- Keeps two stacked angular-contact bearings, 47 outside and 20 inside, in the block that carries a vertical lifting screw.
- Datum: the block's upper face, on the screw's axis. The upper bearing ends flush with it.
- The block is Ø69 there and has four M4 threads on a 58 circle, at 0°, 90° and so on.
- A Ø25 screw turns through the middle. The bearing's inner ring turns too and must not be touched.
- The heads of the lifting nut's screws, on a 51 circle, come down to 5.5 above the datum.
- Normal load presses the bearings into the block. If the platform jams on its way down, the screw pulls them up against this part with 7.5 kN.
- Clean and dry inside the machine; 1,000 needed yearly.

Only a jam loads this part, but then it has to hold 7.5 kN. A flat ring is enough: 4 mm steel, laser-cut and countersunk. S235 is too weak for it, so it is cut from S355.

The bore is 41, so the ring covers 3 mm of the bearing's outer race all round and stays well clear of the inner one. From the middle of that contact to the screws the lever is 7 mm. Only four points hold the ring, so it bends most midway between them. Across a diameter there, two screws pull with 1,875 N each at 20.5 mm and half the load pushes at 14 mm, which leaves 12.2 N·m for each of the two 15.5 x 4 sections. That is about 295 MPa: a quarter above the 235 of S235, but below the 355 of S355.

The pull alone gives the four M4 screws about 215 MPa each. The ring also levers on the block's rim, 5.5 mm outside them, which can add 1,875 x 7 / 5.5 = 2,390 N to each and bring it to about 485 MPa. Countersunk heads with a socket bear only 80% of a screw's full load. In class 8.8 that is 512 MPa, which is too close, so the screws are of class 10.9, which bears 720.

The countersunk heads lie flush, so the nut's screws still have 1.5 mm of air above the cap at their lowest point. The outside is 72, which is 1.5 mm beyond the block.

The part in CadQuery (millimetres):

```python
"""Bearing cap, of steel S355. The block's upper face lies at z = 107, and the screw's axis is the z axis."""

import cadquery as cq

BLOCK_CAP_PCD = 58
THRUST_Z = (79, 107)
CAP_T = 4
CLEARANCE = {3: 3.4, 4: 4.5, 5: 5.5, 6: 6.6, 8: 9, 10: 11}

cap = (
    cq.Workplane("XY", origin=(0, 0, THRUST_Z[1]))
    .circle(72 / 2)
    .circle(41 / 2)
    .extrude(CAP_T)
    .faces(">Z")
    .workplane(origin=(0, 0, THRUST_Z[1] + CAP_T))
    .polarArray(BLOCK_CAP_PCD / 2, 0, 360, 4)
    .cskHole(CLEARANCE[4], 2 * 1.12 * 4, 90)  # for screws of class 10.9
)

result = cap
```
